Design the foot of a 10 kg handling robot, 300 a year. Datum: floor, turning axis, +Y rearward.

- Floor: M16 studs on a 250 mm square, nuts turned by a 24 mm socket; 10 mm pins at X ±187.
- Drive: Ø290 flange at Z 248, six M10 screws (from −15°, every 60°) and two 8 mm dowels (15°, 195°) on PCD 266. Below it hang a Ø195 body and a 100 mm square motor, centred 75 mm out at −45°, down to Z 29. The motor leaves from below.
- Connector panel: 190 × 180 mm at Y 285, centred at Z 98; M5 screws at 174 × 164 mm corners and 82 mm above and below centre.
- Battery lid: 118 high × 78 mm at X 95, centred at Y 232, Z 98; M5 screws at 104 × 64 mm.
- Earth and accessories: three M8 screws from outside, at Z 48 (−82° and −52°) and Z 190 (−70°).

An overrun applies 4.4 kN m about the axis. Expect dust and oil mist.

The base must be a stiff foot, a drive housing and a cable box at once. One hollow A356 sand casting does this with 6 mm general walls, and suits 300 a year better than a many-piece weldment.

A 400 mm plinth spreads the load. Above it the drum narrows to 322 mm, with four scallops of 23 mm radius for the socket. Solid columns under the nuts carry clamping force straight to the floor. In an overrun each stud sees 4.4 / (4 × 0.177) = 6.2 kN of shear.

The drive screws enter thick bosses below the top face. The underside has a 292 mm opening: the motor's farthest flange corner is 132 mm from the axis, so it passes. A recessed ledge takes a closing plate above floor level.

One core forms the room and comes out through the top, bottom and panel openings. The sole, drive face, panel face and lid seat are then milled.

CAD program (CadQuery, mm):

```python
"""Base."""

import math
import cadquery as cq

WALL = 6
STOCK = 3
RIDGE_STOCK = 5
DRAFT = 1
DRILL_POINT = 140
PITCH = {5: 0.8, 8: 1.25, 10: 1.5}
TAP_DRILL = {5: 4.2, 8: 6.8, 10: 8.5}
CLEARANCE = {16: 18}
SPOT_FACE, SPOT_DEPTH = {8: 16}, 1.5  # under a head that would stand on the cast skin
DOWEL_LENGTH = {8: 20}
SLOPE = math.tan(math.radians(DRAFT))


def polar(r, degrees, x=0, y=0):
    return x + r * math.cos(math.radians(degrees)), y + r * math.sin(math.radians(degrees))


def ring(pcd, count, start=0, x=0, y=0):
    return [polar(pcd / 2, start + 360 * k / count, x, y) for k in range(count)]


def corners(width, height):
    return [(u * width / 2, v * height / 2) for u, v in ((1, 1), (-1, 1), (-1, -1), (1, -1))]


def rounded(width, height, r):
    return cq.Sketch().rect(width, height).vertices().fillet(r)


MOTOR_FRAME, MOTOR_PCD = 100, 115
MODULE = 1.5
CENTRES = MODULE * (75 + 25) / 2
DOWEL = 8
J1_TURN = -45  # of its cartridge in the base
MOUNT_PCD, MOUNT_SCREW = 266, 10
CASE_PCD, CASE_SCREW = 175, 8

PLINTH_R, PLINTH_HEIGHT, DRUM_R, BASE_HEIGHT = 200, 130, 161, 248
ANCHOR_SQUARE = 250
ANCHOR_BOSS = 40
ANCHOR_SPOT = 36
ANCHOR_SEAT = 128
ANCHOR_HOLES = corners(ANCHOR_SQUARE, ANCHOR_SQUARE)
SCALLOP_R = 23  # room in the drum for a socket of 24 on each anchor nut
DATUM_D, DATUM_HOLES = 10, ring(374, 2)  # they place the robot in its cell
SOLE_PLANE = cq.Plane(origin=(0, 0, 0), xDir=(1, 0, 0), normal=(0, 0, -1))
LEDGE, BOTTOM_R, BOTTOM_WINDOW, BOTTOM_HOLES = 8, 164, 146, ring(310, 8, 22.5)  # J1's motor comes out here, with the robot hoisted
BOTTOM_PLANE = cq.Plane(origin=(0, 0, LEDGE), xDir=(1, 0, 0), normal=(0, 0, -1))
BOX_WIDTH, BOX_HEIGHT, BOX_FACE = 200, 196, 285
PANEL_WINDOW = (154, 148)
PANEL_PLANE = cq.Plane(origin=(0, BOX_FACE, BOX_HEIGHT / 2), xDir=(-1, 0, 0), normal=(0, 1, 0))
PANEL_HOLES = corners(174, 164) + [(0, 82), (0, -82)]
LID_PLANE = cq.Plane(origin=(BOX_WIDTH / 2 - 5, 232, BOX_HEIGHT / 2), xDir=(0, 0, 1), normal=(1, 0, 0))  # the back-up cell comes out on this lid
LID_SIZE, LID_WINDOW, LID_HOLES, LID_PAD = (118, 78), (92, 52), corners(104, 64), 14
J1_SEAT = cq.Plane(origin=(0, 0, BASE_HEIGHT), xDir=(*polar(1, J1_TURN), 0), normal=(0, 0, 1))
BASE_STUDS = [(48, -82), (48, -52), (190, -70)]  # height and angle of the screws in plinth and drum


def prism(sketch, z0, z1, plane):
    return cq.Workplane(plane).workplane(offset=z0).placeSketch(sketch).extrude(z1 - z0)


def rods(d, z0, z1, points):
    return cq.Workplane("XY").workplane(offset=z0).pushPoints(points).circle(d / 2).extrude(z1 - z0)


def turned(profile):
    """A body of revolution about Z through the corners (r, z); a third number rounds that corner."""
    points = [p[:2] for p in profile]
    section = cq.Sketch().polygon(points + points[:1])
    for r, z, radius in (p for p in profile if len(p) == 3):
        section = section.reset().vertices(cq.selectors.NearestToPointSelector((r, z, 0))).fillet(radius)
    return cq.Workplane("XZ").placeSketch(section.reset()).revolve(360, (0, 0, 0), (0, 1, 0))


def holes(plane, points, d, depth, kind="tap"):
    """Tapped or reamed holes; d is a tapped hole's thread and depth its full thread."""
    drill = TAP_DRILL[d] if kind == "tap" else d - 0.2
    drilled_depth = depth + (2 * PITCH[d] if kind == "tap" else 1.5)
    point = drill / 2 / math.tan(math.radians(DRILL_POINT / 2))
    hole = turned([(0, -drilled_depth - point), (drill / 2, -drilled_depth), (drill / 2, -depth), (d / 2, -depth), (d / 2, 0.5), (0, 0.5)]).val()
    return cq.Workplane(plane).pushPoints(points).eachpoint(lambda loc: hole.moved(loc), True)


def base_stud_planes():
    radii = [PLINTH_R - (z + STOCK) * SLOPE if z < PLINTH_HEIGHT else DRUM_R - (z - PLINTH_HEIGHT) * SLOPE for z, _ in BASE_STUDS]
    return [cq.Plane(origin=(*polar(r - SPOT_DEPTH, a), z), xDir=(0, 0, 1), normal=(*polar(1, a), 0)) for r, (z, a) in zip(radii, BASE_STUDS)]


def base_box(inset, z0, z1, edge):
    """The connector box, which narrows toward its rounded top."""
    return (
        cq.Workplane("XY", origin=(0, (BOX_FACE + 60) / 2 + 5 - 3 * inset, z0))
        .placeSketch(rounded(BOX_WIDTH - 2 * inset, BOX_FACE - 60, 10 - inset / 2))
        .extrude(z1 - z0, taper=DRAFT)
        .faces(">Z").edges().fillet(edge)
    )


def motor_opening():
    """Room for the gear chamber with its motor pad."""
    x, y = polar(MOTOR_PCD / 2, 45, CENTRES)
    big = CASE_PCD / 2 + CASE_SCREW + 2 + 4
    small = MOTOR_FRAME / 2 - y + 1 + 4
    a = math.degrees(math.atan2(y, x) + math.acos((big - small) / math.hypot(x, y)))  # where the flanks touch the circles
    return (
        cq.Workplane(J1_SEAT).workplane(offset=-30)
        .moveTo(*polar(big, a))
        .threePointArc((-big, 0), polar(big, -a))
        .lineTo(*polar(small, -a, x, -y))
        .threePointArc(polar(small, -a / 2, x, -y), (x + small, -y))
        .lineTo(x + small, y)
        .threePointArc(polar(small, a / 2, x, y), polar(small, a, x, y))
        .close()
        .extrude(60)
    )


def base_skin():
    top = BASE_HEIGHT + STOCK
    skin = turned([
        (0, -STOCK), (PLINTH_R, -STOCK), (PLINTH_R - (PLINTH_HEIGHT + STOCK) * SLOPE, PLINTH_HEIGHT, 8),
        (DRUM_R, PLINTH_HEIGHT, 4), (DRUM_R - (top - PLINTH_HEIGHT) * SLOPE, top), (0, top),
    ])
    scallops = (
        cq.Workplane("XY").workplane(offset=PLINTH_HEIGHT)
        .pushPoints(ANCHOR_HOLES)
        .circle(SCALLOP_R - (top - PLINTH_HEIGHT) * SLOPE)
        .extrude(top - PLINTH_HEIGHT, taper=-DRAFT)
    )
    return skin.cut(scallops).union(base_box(0, -STOCK, BOX_HEIGHT, 6))


def base_room():
    room = turned([
        (0, -40), (BOTTOM_R - 2, -40), (BOTTOM_R - 2, LEDGE - STOCK), (BOTTOM_WINDOW, LEDGE - STOCK), (BOTTOM_WINDOW, LEDGE + WALL), (PLINTH_R - WALL - 1, 18, 6),
        (PLINTH_R - WALL - 2, PLINTH_HEIGHT - 9, 6), (DRUM_R - WALL - 1, PLINTH_HEIGHT - 9, 8), (DRUM_R - WALL - 2, BASE_HEIGHT - 16, 4), (0, BASE_HEIGHT - 16),
    ])
    screw_bosses = (
        cq.Workplane(J1_SEAT).workplane(offset=-29)
        .polarArray((MOUNT_PCD / 2 + DRUM_R) / 2, 30, 360, 6)
        .slot2D(DRUM_R - MOUNT_PCD / 2 + 26, 26)
        .extrude(29)
    )
    lid_pad = prism(rounded(LID_SIZE[0] + 6, LID_SIZE[1] + 10, 8), -LID_PAD, 10, LID_PLANE).cut(prism(rounded(*LID_WINDOW, 7), -LID_PAD, -STOCK, LID_PLANE))
    anchor_r = ANCHOR_SQUARE / math.sqrt(2)
    anchor_bosses = (
        cq.Workplane("XY").workplane(offset=LEDGE)
        .polarArray((anchor_r + PLINTH_R) / 2, 45, 360, 4)
        .slot2D(PLINTH_R - anchor_r + ANCHOR_BOSS, ANCHOR_BOSS)
        .extrude(PLINTH_HEIGHT - LEDGE)
    )
    room = (
        room.cut(screw_bosses)
        .union(base_box(WALL, LEDGE + WALL + 1, BOX_HEIGHT - WALL, 4))
        .cut(lid_pad)
        .union(prism(rounded(*PANEL_WINDOW, 10), -20, 20, PANEL_PLANE))
        .union(motor_opening())
        .cut(anchor_bosses)
        .cut(rods(2 * (SCALLOP_R + WALL), PLINTH_HEIGHT - 9, BASE_HEIGHT, ANCHOR_HOLES))
        .cut(rods(16, LEDGE, LEDGE + 14, BOTTOM_HOLES))
    )
    for plane in base_stud_planes():
        room = room.cut(cq.Workplane(plane).workplane(offset=-20).circle(11).extrude(20))
    return room


base = base_skin().cut(base_room())

# Sole, with the bottom plate seat
base = (
    base.cut(cq.Workplane("XY").workplane(offset=-STOCK - 2).rect(700, 700).extrude(STOCK + 2))
    .cut(rods(2 * BOTTOM_R + 2, -0.5, LEDGE, [(0, 0)]))
    .cut(holes(BOTTOM_PLANE, BOTTOM_HOLES, 5, 9.5))
    .cut(holes(SOLE_PLANE, DATUM_HOLES, DATUM_D, 10, "ream"))
    .cut(rods(CLEARANCE[16], -0.5, PLINTH_HEIGHT, ANCHOR_HOLES))
)

# J1 cartridge face
base = (
    base.cut(rods(2 * (PLINTH_R - 10), BASE_HEIGHT, BASE_HEIGHT + STOCK + 2, [(0, 0)]))
    .cut(holes(J1_SEAT, ring(MOUNT_PCD, 6, 30), MOUNT_SCREW, 19))
    .cut(holes(J1_SEAT, ring(MOUNT_PCD, 2, 60), DOWEL, DOWEL_LENGTH[DOWEL] / 2, "ream"))
)

# Anchor bolt seats
base = base.cut(rods(ANCHOR_SPOT, ANCHOR_SEAT, PLINTH_HEIGHT + 4.5, ANCHOR_HOLES))

# Panel face
base = (
    base.cut(cq.Workplane(PANEL_PLANE).rect(BOX_WIDTH + 20, BOX_HEIGHT + 20).extrude(RIDGE_STOCK + 2))
    .cut(holes(PANEL_PLANE, PANEL_HOLES, 5, 9))
)

# Battery lid seat and window
base = (
    base.cut(prism(rounded(LID_SIZE[0] + 2, LID_SIZE[1] + 2, 8), 0, 6, LID_PLANE))
    .cut(prism(rounded(*LID_WINDOW, 7), -STOCK - 2, 1, LID_PLANE))
    .cut(holes(LID_PLANE, LID_HOLES, 5, 9.5))
)

# Earth or accessory screws
for seat in base_stud_planes():
    base = (
        base.cut(cq.Workplane(seat).circle(SPOT_FACE[8] / 2).extrude(2 * SPOT_DEPTH))
        .cut(holes(seat, [(0, 0)], 8, 12))
    )

result = base
```
